Free-running front wheel for a 70 mm wide rubber track. Datum: the wheel's axis and middle plane.

- The track's inner face wraps at 90 mm radius. A row of lugs in its middle, 28 mm wide at the base and 13 mm high, has to be guided on both sides.
- Two bearings, 35 mm outside and 11 mm wide, have outer faces at ±25 mm. A loose steel spacer, 20 mm across and 28 mm long, sits between their inner rings and must stay in line while the wheel is pushed onto its axle.
- Washers and bolt head add 9.3 mm outside the bearings and mustn't project past the track's edge.
- A 5 mm key has to pass through to two screws behind the wheel, at 52 mm radius and 120 degrees apart.

Loads: 600 N from the track, 2.7 kN on a kerb; about 127 rpm, in mud and rain. 400 a year.

PA6 runs quietly against rubber and doesn't rust. The wheel is turned from bar and only its slots are milled, so it needs no mould.

The rim is 180 mm across and as wide as the track. Its groove is 29 mm wide, 0.5 mm clear on each side of the lugs, and runs down to 68 mm radius, 9 mm below their tips, which leaves room for dirt.

Both faces are dished 15 mm deep. The bolt head then ends 34.3 mm from the middle, inside the 35 mm rim.

The bearing seats are 34.8 mm, 0.2 mm tight, because nylon grows when warm and wet. Their shoulders stop 0.1 mm short of the spacer's ends, so steel and not nylon sets the bearings' distance. Between them a 21 mm bore keeps the spacer in line, with reliefs that clear the inner rings.

Six curved slots, 11 mm wide at 52 mm radius, repeat every 60 degrees. One position of the wheel therefore opens both screws to the key.

The part in CadQuery (millimetres):

```python
"""Idler."""

import math

import cadquery as cq

LEAD_IN = 0.5
IDLER_R = 90
WHEEL_CHAMFER = 1
LUG_BASE_W = 28
SLOTS = 6
SLOT_W = 11
IDLER_W, DISH_R, DISH_DEPTH = 70, 76, 15
IDLER_BOSS_R, IDLER_BOSS_H = 37, 5
IDLER_HUB = IDLER_W / 2 - DISH_DEPTH + IDLER_BOSS_H
IDLER_SLOT_R, IDLER_SLOT_ARC = 52, 23
GROOVE_W, GROOVE_R = LUG_BASE_W + 1, 68  # it guides the track by its lugs
IDLER_BEARING = (15, 35, 11)  # 6202-2RS
IDLER_SEAT = IDLER_BEARING[1] - 0.2  # still tight when the nylon is warm and wet
IDLER_BORE, IDLER_RELIEF_D, IDLER_RELIEF = 21, 30, 1.5  # the bore keeps the loose spacer in line for the axle; the reliefs clear the inner rings
SPACER_L = 2 * (IDLER_HUB - IDLER_BEARING[2])
IDLER_SHOULDER = SPACER_L / 2 - 0.1  # the spacer sets the bearings apart, and the nylon has room to swell between them


def half_section(points):
    """The closed outline (radius, z) of a turned piece, in the plane XZ."""
    return cq.Workplane("XZ").polyline(points).close()


def web_slot(radius, arc):
    a = math.radians(arc / 2)
    c, s = math.cos(a), math.sin(a)
    inner, outer = radius - SLOT_W / 2, radius + SLOT_W / 2
    tip = (radius * c - SLOT_W / 2 * s, radius * s + SLOT_W / 2 * c)
    return (
        cq.Workplane("XY")
        .moveTo(inner * c, -inner * s)
        .threePointArc((inner, 0), (inner * c, inner * s))
        .threePointArc(tip, (outer * c, outer * s))
        .threePointArc((outer, 0), (outer * c, -outer * s))
        .threePointArc((tip[0], -tip[1]), (inner * c, -inner * s))
        .close()
    )


face, floor, seat = IDLER_W / 2, IDLER_W / 2 - DISH_DEPTH, IDLER_SEAT / 2
half = [
    (IDLER_BORE / 2, IDLER_SHOULDER - IDLER_RELIEF), (IDLER_RELIEF_D / 2, IDLER_SHOULDER - IDLER_RELIEF), (IDLER_RELIEF_D / 2, IDLER_SHOULDER),
    (seat, IDLER_SHOULDER), (seat, IDLER_HUB - LEAD_IN), (seat + LEAD_IN, IDLER_HUB),
    (IDLER_BOSS_R, IDLER_HUB), (IDLER_BOSS_R + IDLER_BOSS_H, floor), (DISH_R - DISH_DEPTH, floor), (DISH_R, face),
    (IDLER_R - LEAD_IN, face), (IDLER_R, face - LEAD_IN), (IDLER_R, GROOVE_W / 2 + WHEEL_CHAMFER), (IDLER_R - WHEEL_CHAMFER, GROOVE_W / 2), (GROOVE_R, GROOVE_W / 2),
]
idler = half_section(half + [(r, -z) for r, z in reversed(half)]).revolve(360, (0, 0, 0), (0, 1, 0))

slot = web_slot(IDLER_SLOT_R, IDLER_SLOT_ARC).extrude(IDLER_W, both=True)
for k in range(SLOTS):
    idler = idler.cut(slot.rotate((0, 0, 0), (0, 0, 1), k * 360 / SLOTS))

result = idler
```
